Each finger of a gripper swings on a bell crank made of two plates, one on either side. Design the plate on the side of the roller axle's nut. Datum: upper pivot, inner face; mm.

- Pivot pins, 12 diameter, at (0, 0) and (0, −120). Each should enter the plate by 5, and is held from outside by an M6×16 button-head screw that needs 12 of its length inside the pin.
- Roller axle, 10 diameter, at (−60, 0).
- Round ties with M5 threads meet the inner face at (0, −96), (0, −35) and (−30, 0).
- Beyond the axle the carriage leaves 13 of room, measured from the axle's centre. Its track rings lie 15.1 above and below that centre. With the hand closed, the lever slopes down from the axle to the pivot at 20.6°, and at the plate's inner face the lower ring reaches 4 past the axle's centre toward the pivot.

In normal work the pair of plates carries 60 N m round the upper pivot. With one finger blocked it is 240 N m, shared equally. 360 a year.

One plate must carry 120 N m in the blocked case and hold two pins square. I mill it from 10 mm 7075-T6.

The link is 30 mm wide. At the upper pivot, with its holes taken off, the section modulus is about 1,430 mm³, so the stress is 84 MPa against a yield of 503. The width comes from the pin seats and screw heads more than from strength. The lever narrows to an 11 mm end radius, which leaves 2 mm to the carriage beyond the axle, and a 16 mm radius eases the inside corner. The tightest spot is at the lower track ring with the hand closed, where the lever's lower edge clears it by just over 1 mm.

Pin seats are blind, 12 mm by 5 mm deep, so their floors set the distance between the plates. A 1 mm spotface outside leaves 4 mm under each screw head, and 12 of the screw's 16 mm reach into the pin. The axle hole is reamed. Tie holes are 5.5 mm, and the one in the lever is counterbored 3 mm.

The model, in CadQuery:

```python
"""Crank plate. The plate on the side of the axle's nut."""

import math
import cadquery as cq

CLEARANCE = {2: 2.4, 3: 3.4, 4: 4.5, 5: 5.5, 6: 6.6, 8: 9, 10: 11}
LEAD_IN = 0.5
LINK_L = 120
LEVER_L = 60
PLATE_T = 10
CRANK_W = 30
LEVER_END_R, CRANK_THROAT_R, CRANK_THROAT_DROP = 11, 16, 29
LOW_TIE = 96
MID_TIE = 35
LEVER_TIE = 30
TIE_SPOT = (11, 3)
PIN_D = 12
PIN_SEAT = 5
PIN_SPOT = (14, 1)
AXLE_D = 10


def outline(circles):
    """The outline drawn anticlockwise round circles (x, y, r); a negative r is an inside corner, 0 a sharp one."""
    runs = []
    for (x1, y1, r1), (x2, y2, r2) in zip(circles, circles[1:] + circles[:1]):
        way = math.atan2(y2 - y1, x2 - x1) - math.acos(max(-1, min(1, (r1 - r2) / math.hypot(x2 - x1, y2 - y1))))
        runs.append(((x1 + r1 * math.cos(way), y1 + r1 * math.sin(way)), (x2 + r2 * math.cos(way), y2 + r2 * math.sin(way)), way))
    sketch = cq.Workplane("XY").moveTo(*runs[-1][1])
    for (x, y, r), (_, arrive, way_in), (leave, end, way_out) in zip(circles, runs[-1:] + runs, runs):
        if math.dist(arrive, leave) > 1e-6:
            middle = way_in + math.copysign((way_out - way_in) * math.copysign(1, r) % math.tau, r) / 2
            sketch = sketch.threePointArc((x + r * math.cos(middle), y + r * math.sin(middle)), leave)
        if math.dist(leave, end) > 1e-6:
            sketch = sketch.lineTo(*end)
    return sketch.close()


r = CRANK_W / 2
ends = [(0, 0), (0, -LINK_L)]

part = outline(
    [(0, 0, r), (-LEVER_L, 0, LEVER_END_R), (-r - CRANK_THROAT_R, -CRANK_THROAT_DROP, -CRANK_THROAT_R), (0, -LINK_L, r)]
).extrude(PLATE_T)

part = (
    part.faces(">Z").workplane(origin=(0, 0, PLATE_T))
    .pushPoints(ends).cboreHole(CLEARANCE[6], *PIN_SPOT)
    .pushPoints([(0, -LOW_TIE), (0, -MID_TIE)]).hole(CLEARANCE[5])
    .pushPoints([(-LEVER_TIE, 0)]).cboreHole(CLEARANCE[5], *TIE_SPOT)
    .pushPoints([(-LEVER_L, 0)]).hole(AXLE_D)
)

# H7 seats with a flat floor
part = part.cut(cq.Workplane("XY").pushPoints(ends).circle(PIN_D / 2).extrude(PIN_SEAT))

# Lead-ins of the seats and the axle's hole
part = (
    part.faces("<Z").edges("%CIRCLE")
    .filter(lambda e: round(2 * e.radius(), 3) in (PIN_D, AXLE_D))
    .chamfer(LEAD_IN)
)

result = part
```
